For work on round pieces, a router's frame is raised on blocks. Its 12 mm bed comes off and lies on the bench underneath, on the 1 mm flanges of its inserts, and a rotary unit stands on the bed. Two of these parts tie the unit to a frame member, so that its axis lies square to the machine.

The member is a 20 x 20 mm extrusion with 1.5 mm corner radii. Datum is its front top edge. An M5 nut sits in the top slot, 10 mm behind datum. The rotary's base plate has its top 72.65 mm below datum, its near edge 28 mm in front, and an M5 thread 36 mm in front.

The bench carries the weight, and the laser puts no force on the work. Allow 20 N level at the foot when someone changes a workpiece. Users fit and remove it with one hex key. Make 2,000 a year.

Two level faces at different heights, joined by an upright, make a Z of bent strip. I use 2.66 mm DC01, 20 mm wide, laser-cut, bent twice and powder coated.

The head lies on the member's top and the web on its front face, so the member itself squares the bracket. The inner bend radius is 1.5 mm, the same as the member's corner, so both faces can seat. The foot runs forward to 44 mm, 8 mm past its screw, and lies on 16 mm of the base plate.

Each end has one 5.5 mm hole for the same size of M5 screw, so one key does both. 20 N at the foot bends the web with 20 x 72.65 = 1,450 N mm, or 1,450 / (20 x 2.66² / 6) = 62 N/mm², which the sheet takes without setting.

The part in build123d (millimetres):

```python
"""Rotary bracket. Its head lies on the cross member's top, z = 0, and its web on that member's face, y = 0; its foot lies on the rotary's base."""

from build123d import *

CLEAR = {2.5: 2.7, 3: 3.4, 4: 4.5, 5: 5.5}
PLATE = 6.35
MODULE = 20
FOOT_H = 12
BASE_TOP = FOOT_H + MODULE
CORNER_T, CORNER_R = 2.66, 1.5
CORNER_ROUND = 2
BED_T = 12
ROTARY_BASE_T = PLATE
LIFT = 60
INSERT_FLANGE_T = 1
STAY_Y = 46
STAY_W = 20
STAY_TIP = 8
STAY_DROP = BASE_TOP + LIFT - (INSERT_FLANGE_T + BED_T + ROTARY_BASE_T)
HIGH = (Align.CENTER, Align.CENTER, Align.MAX)
YN = (0, -1, 0)
ZN = (0, 0, -1)


def hole(d, depth):
    """A flat-bottomed hole down from each current place."""
    Cylinder(d / 2, depth, align=HIGH, mode=Mode.SUBTRACT)


def outline(corners):
    """A face through corners (x, y) or (x, y, radius), which run anticlockwise."""
    with BuildSketch(mode=Mode.PRIVATE) as sketch:
        Polygon(*[corner[:2] for corner in corners], align=None)
        for x, y, *radius in corners:
            if radius:
                fillet(sketch.vertices().sort_by_distance((x, y, 0))[0], radius[0])
    return sketch.sketch


def bend(t, r, start, way, up, width):
    """A quarter bend of sheet. It starts at the middle of an edge of the inner face, runs on along way and turns toward up."""
    with BuildPart(mode=Mode.PRIVATE) as part:
        with BuildSketch(Plane(Vector(start) + Vector(up) * r, x_dir=way, z_dir=Vector(way).cross(Vector(up)))):
            Circle(r + t)
            Circle(r, mode=Mode.SUBTRACT)
            Rectangle(r + t, r + t, align=(Align.MIN, Align.MAX), mode=Mode.INTERSECT)
        extrude(amount=width / 2, both=True)
    return part.part


STAY_HOLE, STAY_WEB = STAY_Y - MODULE / 2, STAY_DROP - CORNER_T - 2 * CORNER_R

half, knee, toe = STAY_W / 2, -CORNER_T - CORNER_R, -STAY_HOLE - STAY_TIP
with BuildPart() as bracket:
    extrude(outline([(-half, CORNER_R), (half, CORNER_R), (half, MODULE, CORNER_ROUND), (-half, MODULE, CORNER_ROUND)]), amount=CORNER_T)
    add(bend(CORNER_T, CORNER_R, (0, CORNER_R, 0), YN, ZN, STAY_W))
    with Locations((0, -CORNER_T / 2, -CORNER_R)):
        Box(STAY_W, CORNER_T, STAY_WEB, align=HIGH)
    add(bend(CORNER_T, CORNER_R, (0, -CORNER_T, -CORNER_R - STAY_WEB), ZN, YN, STAY_W))
    extrude(Plane.XY.offset(-STAY_DROP) * outline([(-half, toe, CORNER_ROUND), (half, toe, CORNER_ROUND), (half, knee), (-half, knee)]), amount=CORNER_T)
    with Locations((0, MODULE / 2, CORNER_T), (0, -STAY_HOLE, CORNER_T - STAY_DROP)):
        hole(CLEAR[5], CORNER_T)

result = bracket.part
```
